To keep a hand riveter shut in a tool bag, a loop hinged under the end of the upper grip passes beneath the lower grip and holds the two together against a return spring, which pulls on it with up to 15 N. Its hinge is a 2.3 mm hole through a soft plastic lug 8 mm wide; from the hole's axis the underside of the lower grip is 38 mm away when locked, and that grip is 27 mm wide there. After a slight squeeze the user swings the loop 80° back past the grip's end, where it must stay by itself, and the yearly need is 100,000 pieces for damp conditions.

A single bent wire does this without a separate hinge pin. I use 2.5 mm spring steel, formed in one plane and plated. The wire is 0.2 mm thicker than the hole in the soft lug, so friction holds the loop at any angle.

The two ends point at each other with 1 mm between them and are sprung apart over the lug. From there the wire runs out over sloping shoulders to 27.6 mm inside width, which passes the lower grip with 0.3 mm a side. The bottom is set to touch the grip's underside at 38 mm, so the return spring seats it without rattle.

Strength is no issue: even with the 15 N at mid-span of the bottom, bending is 15 × 30 / 4 = 113 Nmm on 1.5 mm³, about 75 MPa. All bends have a centreline radius of at least 3 mm, more than the wire's diameter.

The model, in FreeCAD:

```python
"""Lock loop. Flat, hanging from the x axis."""

from math import radians, sin, tan
import FreeCAD as App
import Part
from FreeCAD import Vector

HANDLE_CENTRE = Vector(171, -167, 0)
HANDLE_R = 232
HANDLE_H = 17
LOOP_PIVOT = Vector(264, 66.8, 0)
LOOP_WIRE = 2.5
LOOP_SHOULDER = 50
LOOP_BEND = 3
LUG_W = 8
LOWER_ROWS = [(-3.9, 11, 16.3, 30.5, 6), (-3, 11, 17.5, 31, 5), (-2, 11, 16.5, 30.5, 3), (-1, 11, 13.5, 29, 1), (0.5, 11, 11.7, 27.5, 0), (3, 11, 11.3, 27, 0),
              (7, 11, 11.3, 27, 0), (11, 11, 11.1, 27, 0), (15, 11, 10.7, 27, 0), (19, 11, 10.2, 27, 0), (23, 11, 9.7, 27, 0), (26.5, 11, 9.1, 27, -4)]
LOOP_W = LOWER_ROWS[-1][3] + LOOP_WIRE + 0.6
LOOP_L = (LOOP_PIVOT - HANDLE_CENTRE).Length - (HANDLE_R - HANDLE_H / 2 - (LOWER_ROWS[-2][2] + LOWER_ROWS[-3][2]) / 2) + LOOP_WIRE / 2 - 0.1
LOOP_HALF = [(0.5, 0, 0), (LUG_W / 2 + 2, 0, LOOP_BEND), (LOOP_W / 2, -(LOOP_W / 2 - LUG_W / 2 - 2) * tan(radians(LOOP_SHOULDER)), 2 * LOOP_BEND), (LOOP_W / 2, -LOOP_L, 7.5)]
LOOP_CORNERS = LOOP_HALF + [(-x, y, r) for x, y, r in reversed(LOOP_HALF)]

edges = []
last = Vector(*LOOP_CORNERS[0][:2])
for before, corner, after in zip(LOOP_CORNERS, LOOP_CORNERS[1:], LOOP_CORNERS[2:]):
    point = Vector(*corner[:2])
    back = (Vector(*before[:2]) - point).normalize()
    ahead = (Vector(*after[:2]) - point).normalize()
    half_angle = back.getAngle(ahead) / 2
    setback = corner[2] / tan(half_angle)
    start = point + back * setback
    middle = point + (back + ahead).normalize() * (corner[2] / sin(half_angle) - corner[2])
    end = point + ahead * setback
    edges.append(Part.LineSegment(last, start).toShape())
    edges.append(Part.Arc(start, middle, end).toShape())
    last = end
edges.append(Part.LineSegment(last, Vector(*LOOP_CORNERS[-1][:2])).toShape())
path = Part.Wire(edges)

profile = Part.Wire(Part.makeCircle(LOOP_WIRE / 2, Vector(LOOP_CORNERS[0][0], 0, 0), Vector(1, 0, 0)))
loop = path.makePipeShell([profile], True, False)

result = loop
Part.show(result)
```
